The outlet of a heating pump holds a check valve cartridge in a 32 mm bore. Its cage guides the poppet, backs the spring and keeps the cartridge in place. Heights run along the flow from the cartridge's foot.

- Valve seat: a 27 mm spigot from 6.5 to 9.5 mm, to be joined for good. The cage's end at 6.5 mm also closes a 2.5 mm O-ring's groove.
- Rubber seal: 27 mm across, from 9.5 to 11 mm; its rim must be clamped.
- Poppet: a 23.5 mm disc, its top at 13 mm when shut, with a 4 mm stem. It lifts 6 mm.
- Spring: 8.4 mm inside, 9.6 mm outside, 13 mm long when shut.
- Circlip: near face at 28.7 mm; its 7 mm gap may stand anywhere.
- Push on it: 68 N, from 85 kPa over the bore.
- Water: 2 to 110 °C, with little loss of head.
- Yearly need: 100,000.

Water has to pass the poppet freely, yet the cage must reach the circlip. Four windows leave only four legs about 3 mm wide. If one leg falls in the circlip's 7 mm gap, the other three still bear. The legs end at 28.5 mm, which leaves 0.2 mm of play.

A collar slides over the seat's spigot. Its ledge at 10.7 mm presses the seal's rim by 0.3 mm of 1.5 mm, or 20%.

The guide is a tube hanging from the roof. It starts at 19 mm and so stops the poppet after 6 mm. Its hole is 4.3 mm there, 0.15 mm a side round a 4 mm stem. Outside it is at most 8 mm and centres the spring, which seats under the roof at 26 mm.

PPSU stands the hot water and welds to a seat of the same plastic. The mould's halves meet in the windows, so no slides are needed.

The part in FreeCAD (millimetres):

```python
"""Valve cage."""

import math

import FreeCAD as App
import Part
from FreeCAD import Vector

VALVE_D = 32
VALVE_SPIGOT = 27
VALVE_CAGE_Z = 6.5
VALVE_SEAL_Z = 9.5
VALVE_SEAL_T = 1.5
POPPET_Z, POPPET_D, POPPET_T, VALVE_STEM, STROKE, SPIDER_Z = VALVE_SEAL_Z + VALVE_SEAL_T, 23.5, 2, 4, 6, 26


def outline(*corners):
    """A face through corners (u, v), or (u, v, radius) where they are rounded."""
    points = [Vector(c[0], 0, c[1]) for c in corners]
    arcs, ends = [], []
    for i, p in enumerate(points):
        radius = sum(corners[i][2:])
        if not radius:
            arcs.append(None)
            ends.append((p, p))
            continue
        back = (points[i - 1] - p).normalize()
        ahead = (points[(i + 1) % len(points)] - p).normalize()
        half = back.getAngle(ahead) / 2
        reach = radius / math.tan(half)
        start, end = p + back * reach, p + ahead * reach
        middle = p + (back + ahead).normalize() * (radius / math.sin(half) - radius)
        arcs.append(Part.Arc(start, middle, end).toShape())
        ends.append((start, end))
    edges = []
    for i, arc in enumerate(arcs):
        if arc:
            edges.append(arc)
        edges.append(Part.LineSegment(ends[i][1], ends[(i + 1) % len(ends)][0]).toShape())
    return Part.Face(Part.Wire(edges))


def turned(*corners):
    """An outline of (radius, height) revolved about the axis."""
    return outline(*corners).revolve(Vector(0, 0, 0), Vector(0, 0, 1), 360)


def valve_bell():
    """The cage before its windows are opened: a collar that clamps the seal, a wall, a roof and the stem's guide."""
    rim, spigot, clamp, guide = VALVE_D / 2 - 0.1, VALVE_SPIGOT / 2, POPPET_Z - 0.3, POPPET_Z + POPPET_T + STROKE
    room, hole, top = POPPET_D / 2 + 0.8, VALVE_STEM / 2 + 0.15, SPIDER_Z + 2.5
    return turned((spigot + 0.05, VALVE_CAGE_Z), (rim, VALVE_CAGE_Z), (rim - 0.4, top, 0.5), (hole + 0.15, top), (hole, guide), (3.8, guide),
                  (4, SPIDER_Z), (room - 0.5, SPIDER_Z, 1), (room, clamp), (spigot, clamp))


def window_profile(z, growth):
    """The outline of one window at height z, grown outwards on all sides."""
    side, inner, outer = 3.2 / 2 - growth, 5.5 - growth, VALVE_D / 2 + 2 + growth
    near, far = math.sqrt(inner**2 - side**2), math.sqrt(outer**2 - side**2)
    a, b, c, d = Vector(near, side, z), Vector(far, side, z), Vector(side, far, z), Vector(side, near, z)
    diagonal = math.sqrt(0.5)
    return Part.Wire([
        Part.LineSegment(a, b).toShape(),
        Part.Arc(b, Vector(outer * diagonal, outer * diagonal, z), c).toShape(),
        Part.LineSegment(c, d).toShape(),
        Part.Arc(d, Vector(inner * diagonal, inner * diagonal, z), a).toShape(),
    ])


cage = valve_bell()
window_z = POPPET_Z + 1.5
window = Part.makeLoft([window_profile(window_z, 0), window_profile(window_z + 20, 20 * math.tan(math.radians(1)))], True, True)
for i in range(4):  # three legs bear on the circlip, however its gap stands
    cage = cage.cut(window.rotated(Vector(0, 0, 0), Vector(0, 0, 1), 90 * i))

result = cage
Part.show(result)
```
